Design the plug-in tube that takes mix and air from a gear pump down to the freezing cylinder. It is pulled up and out by hand for washing.

Heights count from the pump's outlet, on the tube's axis. The pump's body reaches from -46 to 46, and its bore is stepped: 10 mm up to -8, 12 mm up to 29, 13.5 mm above. The outlet opens into the bore from the left at 0. A 4 mm thumb screw comes in from the right at 34 and should hold the tube down.

Below, a soft rubber cup, bore 9.2, sits from -63 to -56, in a socket with a 12 mm passage under it. A check valve, M6, screws into your lower end; a relief valve, M8, into your upper end. O-rings have 1.5 mm cord.

Pressure is 1.5 bar. Neither O-ring may drag over the outlet or the screw's hole. 300 a year, all food contact.

The stepped bore suggests a stepped tube, turned from stainless 304 bar, 128 mm long. It is 9.9 mm below and 11.9 above, with the step between 8 and 10.

The lower O-ring, at -20, is smaller than the 12 mm bore, so it passes outlet and screw hole untouched and seals only in the 10 mm part. The upper one, at 20, passes the screw's hole in the 13.5 mm part. Both grooves leave 1.25 mm for the 1.5 mm cord.

Between the seals the thin part stands in the 12 mm bore. Mix flows round it and enters a 3.5 mm side hole, then the 5 mm bore.

The foot reaches -70, through the rubber cup, with a taper to 8.4 to find it. A 16 mm head rests on the pump and has wall enough for the M8 thread. Pressure lifts with 0.15 × 113 mm² = 17 N; the screw in a 4.4 mm groove holds that.

The part in build123d (millimetres):

```python
"""Feed tube. A check valve screws into its foot and a relief valve into its head; the mix enters under the step, and a screw in the top groove holds the tube down."""

from build123d import *

UP = (0, 0, 1)
DOWN = (0, 0, -1)
BACK = (0, 1, 0)
LEFT = (-1, 0, 0)
RIGHT = (1, 0, 0)
CUT = Mode.SUBTRACT
PUMP_SIDE = 92
FEED_RINGS = (-20, 20)
FEED_BORE, FEED_CATCH, FEED_ZS = 5, 34, (-70, PUMP_SIDE / 2 + 12)
FEED_SOCKETS = (10, 12, 13.5)
FEED_ROOTS = (7.5, 9.5)
FEED_STEP = 8


def facing(way, points, across=None):
    """A place at each point, with its z along way and its x along across."""
    return [Location(Plane(point, across or (BACK if way[0] else RIGHT), way)) for point in points]


def outline(plane, points):
    """A closed sketch through corners (u, v), rounded corners (u, v, radius) and arcs (through u, v, to u, v)."""
    with BuildSketch() as shape:
        with BuildLine():
            runs = [[points[0][:2]]]
            for point in [*points[1:], points[0]]:
                if len(point) == 4:
                    ThreePointArc(runs[-1][-1], point[:2], point[2:])
                    runs.append([point[2:]])
                elif point[:2] != runs[-1][-1]:
                    runs[-1].append(point[:2])
            for run in runs:
                if len(run) > 1:
                    Polyline(*run)
        make_face()
        for u, v, radius in (point for point in points if len(point) == 3):
            fillet(shape.vertices().sort_by_distance((u, v, 0))[0], radius)
    return plane * shape.sketch


def holes(points, way, d, depth):
    """Holes that start at the points, on a face that looks along way."""
    with Locations(*facing(way, points)):
        Cylinder(d / 2, depth, align=(Align.CENTER, Align.CENTER, Align.MAX), mode=CUT)


def turned(points, mode=Mode.ADD):
    """Revolves corners given as (diameter, z) about z."""
    revolve(outline(Plane.XZ, [(d / 2, *rest) for d, *rest in points]), Axis.Z, mode=mode)


def groove(d, root, z, width):
    """The corners of a groove in a turned outline."""
    return [(d, z - width / 2), (root, z - width / 2), (root, z + width / 2), (d, z + width / 2)]


(narrow, wide), (foot, top), seat = (d - 0.1 for d in FEED_SOCKETS[:2]), FEED_ZS, PUMP_SIDE / 2
lower = groove(narrow, FEED_ROOTS[0], FEED_RINGS[0], 2)
upper = groove(wide, FEED_ROOTS[1], FEED_RINGS[1], 2) + groove(wide, FEED_ROOTS[1], FEED_CATCH, 4.4)
with BuildPart() as tube:
    turned([(0, foot), (8.4, foot), (narrow, foot + 3), *lower, (narrow, FEED_STEP), (wide, FEED_STEP + 2), *upper, (wide, seat), (16, seat), (16, top - 1), (14, top), (0, top)])
    holes([(0, 0, foot)], DOWN, FEED_BORE, top - foot)
    holes([(0, 0, foot)], DOWN, 6, 10.5)
    holes([(0, 0, top)], UP, 8, 13)
    holes([(-narrow / 2, 0, 0)], LEFT, 3.5, narrow / 2)

result = tube.part
```
